Two of these join a pair of handcuffs, 100,000 a year. Each loops through the other at one end and through a swivel's eye at the other.

The eye has a 5.0 mm hole with 2.5 mm of metal round it and is 4.2 mm thick. Measured between the bearing points at its two ends, each link may be up to 18.5 mm long inside; beyond that the pair gets too long. The links must move freely against each other and the eyes, and nothing may be left that can be pried open.

The chain is pulled with 2,200 N and must not take a lasting set. It is carried outdoors in rain and against bare skin. The eyes are closed rings, so plan how the link gets through them.

A closed ring has to be made in place, so the link is bent from soft 3 mm wire through its neighbours and butt welded. Only then is the whole chain hardened to 42 HRC and nickel plated. Steel this hard takes up hydrogen in the pickle and the plating bath and can crack under load days later, so the chain is baked at about 200 °C for 14 hours, starting within 4 hours of plating. The bake stays below the tempering heat and leaves the hardness as it is. 23MnB4 suits both the weld and the hardening.

Outside it measures 21.5 × 11.5 mm, so inside it is 15.5 × 5.5 mm. That width takes the 4.2 mm eye with 1.3 mm to spare.

The two sides carry 2,200 / (2 × 7.07) = 156 MPa in tension. The round ends also bend, and more than the sides do; this is why the chain is hardened and why the proof pull must confirm it. The weld sits in the middle of a straight side, away from the ends. Its bead is dressed to 3.4 mm and passes through the 5 mm hole.

The model, in CadQuery:

```python
"""Link. The wire's ends are butt welded in the middle of one side."""

import cadquery as cq

LINK_WIRE, LINK_L, LINK_W = 3, 21.5, 11.5
WELD_D = 3.4  # the butt weld's bead, as dressed
LINK_R = (LINK_W - LINK_WIRE) / 2
LINK_SIDE = LINK_L - LINK_W

path = (
    cq.Workplane("XY")
    .moveTo(0, -LINK_R)
    .lineTo(LINK_SIDE / 2, -LINK_R)
    .threePointArc((LINK_SIDE / 2 + LINK_R, 0), (LINK_SIDE / 2, LINK_R))
    .lineTo(-LINK_SIDE / 2, LINK_R)
    .threePointArc((-LINK_SIDE / 2 - LINK_R, 0), (-LINK_SIDE / 2, -LINK_R))
    .close()
)
weld = cq.Workplane("YZ", origin=(0, -LINK_R, 0)).sphere(WELD_D / 2)
link = (
    cq.Workplane("YZ", origin=(0, -LINK_R, 0))
    .circle(LINK_WIRE / 2)
    .sweep(path, transition="transformed")
    .union(weld)
)

result = link
```
